- Cutting surface of a hand-cranked drum grater for hard cheese, nuts and chocolate.
- It sits on a plastic frame. Datum: the frame's shoulder at the outlet end; lengths run from there toward the driven end.
- Frame seat: 39.48 mm diameter, up to 70.1 mm. Two opposite stringers, 5 mm wide, run along it. Each has a key at the outlet end, 1.8 mm wide and 4.8 mm long.
- From 67.3 to 70.1 mm, the frame's rim is formed over the sheet's end and must drive it: 3 N m in a jam.
- The hopper feeds cheese from 7.4 to 65.6 mm.
- Around it: a barrel of 21.5 mm radius at its narrowest, and a press plate 21.85 mm from the axis at its nearest. The drum can shift by 0.25 mm.
- Shreds pass inward. Hot washing, salt and fat; food contact.
- Needed: 100,000 a year.

Sharp teeth that survive salt and washing call for stainless steel, here 304 strip of 0.3 mm. A progressive die lances the teeth and blanks the strip. It is then wrapped into a 40 mm tube, welded along one stringer, ground and passivated.

There are 193 teeth, each 2.5 mm wide and 0.63 to 0.67 mm high, with an opening in front of its edge. They stand on 23 tracks at 2.55 mm pitch, so together they sweep 58.6 mm, the whole feed width. Teeth on one line are five tracks apart, which leaves 10 mm of plain steel between them. No teeth stand over the stringers, where shreds could not fall through.

A grinder bevels up to two lines of teeth with each flat pass, 22 passes in all. That is slow, but it gives a true edge.

Two notches fit the keys. Sixteen at the driven end take the rim: 3 N m puts 9.4 N on each, or 21 MPa.

CAD program (CadQuery, mm):

```python
"""Grating sheet. x runs along the drum's axis toward the outlet. The frame's shoulder, the brief's datum, is at x = 36.5; the brief's lengths run from there toward -x, to the hub at the driven end."""

import math
import cadquery as cq

FAR = 80  # beyond any piece
SHEET_T, SHEET_R, SHEET_X, SEAM = 0.3, 20, (-32.6, 36.5), 0.1
TOOTH_W, TOOTH_L, TOOTH_RISE, TIP_R = 2.5, 1.5, 44, 20.65
LINES, TRACKS, TRACK = 48, 23, 2.55
FLATS, FLAT_R = LINES // 2, TIP_R - 0.05  # one ground flat bevels two lines of teeth
KEY_W = 2
KEY_X = 32.5
NOTCHES, NOTCH_W, NOTCH_L = 16, 2.5, 1.5  # the hub's rim is staked into them and drives the sheet
MID_R = SHEET_R - SHEET_T / 2


def teeth():
    """(x, line) of each tooth. They form slanted rows, and leave a plain band over each stringer."""
    lines = [line for line in range(LINES) if 1 < line % (LINES // 2) < LINES // 2 - 1]
    return [((k - (TRACKS - 1) / 2) * TRACK, line) for line in lines for k in range(TRACKS) if (k + 2 * line) % 5 == 0]


def plain_sheet():
    """The tube without its teeth: keyed at the outlet, notched at the hub."""
    length = SHEET_X[1] - SHEET_X[0]
    hub_end = cq.Workplane("YZ", origin=(SHEET_X[0], 0, 0))
    tube = hub_end.circle(SHEET_R).circle(SHEET_R - SHEET_T).extrude(length)
    # laser-welded butt seam
    seam = cq.Workplane("XY", origin=(SHEET_X[0], 0, 0)).box(length, FAR, SEAM, centered=(False, False, True))
    key = (
        cq.Workplane("XZ")
        .center(SHEET_X[1], 0)
        .slot2D(2 * (SHEET_X[1] - KEY_X) + KEY_W, KEY_W)
        .extrude(FAR, both=True)
    )
    notches = (
        hub_end.polarArray(MID_R, 180 / NOTCHES, 360, NOTCHES)
        .rect(1, NOTCH_W)
        .extrude(NOTCH_L, both=True)
    )
    return tube.cut(seam).cut(key).cut(notches)


def flat_angle(line):
    """Where the flat lies that bevels this line of teeth: midway between it and its neighbour."""
    return 360 * (line // 2) / FLATS + 180 / LINES


def tooth(line):
    """A lanced tab. Its bevel runs out on the underside, in a sharp edge."""
    root = (math.sqrt(MID_R ** 2 - (TOOTH_L / 2) ** 2), -TOOTH_L / 2, 0)
    tab = (
        cq.Workplane("YZ")
        .transformed(rotate=(0, 0, 360 * line / LINES))
        .transformed(offset=root, rotate=(0, 0, -TOOTH_RISE))
        .rect(SHEET_T, TOOTH_L, centered=(True, False))
        .extrude(TOOTH_W / 2, both=True)
    )
    flats = (
        cq.Workplane("YZ")
        .transformed(rotate=(0, 0, flat_angle(line)))
        .rect(2 * FLAT_R, FAR)
        .extrude(TOOTH_W, both=True)
    )
    return tab.intersect(flats)


def make_grating_sheet():
    opening = cq.Workplane("XY", origin=(0, MID_R, 0.05)).box(TOOTH_W, 1, TOOTH_L - 0.1)
    openings = [
        opening.rotate((0, 0, 0), (1, 0, 0), 360 * line / LINES).translate((x, 0, 0)).val()
        for x, line in teeth()
    ]
    tabs = [tooth(line).translate((x, 0, 0)).val() for x, line in teeth()]
    return (
        plain_sheet()
        .cut(cq.Workplane().newObject(openings))
        .union(cq.Workplane().newObject(tabs))
    )


result = make_grating_sheet()
```
